- Removable floor of a robot's head, and of its tail. It carries a small video computer and a 5 V converter.
- Datum: the centre of the housing's ledge, facing down. The rebate is 80.6 × 52.6 mm and 3.5 mm deep; the opening inside the ledge is 67 × 46 mm. Screw posts for 2.2 mm thread-forming screws stand at ±36, ±23 mm.
- Computer: 65 × 30 mm, holes 58 × 23 mm apart. Two angled plugs, 10.5 mm wide, stand 10 mm out of one long edge, 9 and 21 mm to the left of its middle, seen from above with that edge at the top.
- Converter: 36 × 12 mm, holes 30 mm apart. Both boards get warm.
- The underside scrapes over rubble: it mustn't stand out of the rebate, and a stone may press with 55 N.
- Four a year.

A stone pressing on the floor sets the structure. The plate is 80 × 52 and 3 mm thick, so it lies 0.5 mm back in its rebate. Thickening it would bring it level with the rubble, so the stiffness goes inside: six ribs, 2 wide and 2.5 high, run across the short way and fit the opening with 0.3 mm at each end. I estimate about 21 MPa at 55 N, to be tested.

The computer sits 7.5 mm off the middle line. That leaves a strip beside it where its two plugs and the converter fit end to end. Both boards stand on 5 mm posts, 3.5 mm high, which clear the ribs and let air under them. Fifteen vents of 2.5 mm lie between the ribs.

Four countersunk holes keep the screw heads off the ground. Posts, ribs and vents in one piece, four times a year, suit nylon powder printing in PA12.

The model, in FreeCAD:

```python
"""Video tray. z = 0 is the face that lies against the ledge; z points up, into the housing."""

import FreeCAD as App
import Part
from FreeCAD import Vector

TAPPING_PILOT = 1.7
TAPPING_CLEAR = 2.4
TRAY, TRAY_HOLES = (80, 52, 3), [(x, y) for x in (-36, 36) for y in (-23, 23)]
TRAY_GAP = 0.3
TRAY_OPENING = (67, 46)
TRAY_RIB_PITCH, TRAY_RIBS, TRAY_RIB, TRAY_VENT_D = 11.6, 6, (2, 2.5), 2.5
VIDEO_Y = -7.5
VIDEO_HOLES = [(x, y) for x in (-29, 29) for y in (-11.5, 11.5)]
CONVERTER_AT = (15, 16)
CONVERTER_HOLES = [(-15, 0), (15, 0)]
POST_H = 3.5
TRAY_HEAD = 4.2


def rounds(z, spots, d, length):
    """Posts, or holes to cut, from height z upwards."""
    return [Part.makeCylinder(d / 2, length, Vector(x, y, z)) for x, y in spots]


LEAD_IN = 0.4

video, converter = [(x, y + VIDEO_Y) for x, y in VIDEO_HOLES], [(x + CONVERTER_AT[0], y + CONVERTER_AT[1]) for x, y in CONVERTER_HOLES]
rib_w, rib_h = TRAY_RIB

length, width, thick = TRAY
tray = Part.makeBox(length, width, thick, Vector(-length / 2, -width / 2, -thick))
tray = tray.makeFillet(3, [e for e in tray.Edges if abs(e.CenterOfMass.z + thick / 2) < 0.01])
tray = tray.makeChamfer(LEAD_IN, [e for e in tray.Edges if abs(e.CenterOfMass.z + thick) < 0.01])

vents = [((i - (TRAY_RIBS - 2) / 2) * TRAY_RIB_PITCH, y) for i in range(TRAY_RIBS - 1) for y in (-9, 0, 9)]
tray = tray.cut(rounds(-thick - 1, vents, TRAY_VENT_D, thick + 2))

rib_l = TRAY_OPENING[1] - 2 * TRAY_GAP
ribs = []
for i in range(TRAY_RIBS):
    x = (i - (TRAY_RIBS - 1) / 2) * TRAY_RIB_PITCH
    ribs.append(Part.makeBox(rib_w, rib_l, rib_h, Vector(x - rib_w / 2, -rib_l / 2, 0)))
tray = tray.multiFuse(ribs + rounds(0, video + converter, 5, POST_H)).removeSplitter()
tray = tray.cut(rounds(POST_H - 5.5, video + converter, TAPPING_PILOT, 5.5))

# 90 degree countersinks, heads on the underside
sink = (TRAY_HEAD - TAPPING_CLEAR) / 2
tray = tray.cut(rounds(-thick - 1, TRAY_HOLES, TAPPING_CLEAR, thick + 2))
tray = tray.cut([Part.makeCone(TRAY_HEAD / 2, TAPPING_CLEAR / 2, sink, Vector(x, y, -thick)) for x, y in TRAY_HOLES])

result = tray
Part.show(result)
```
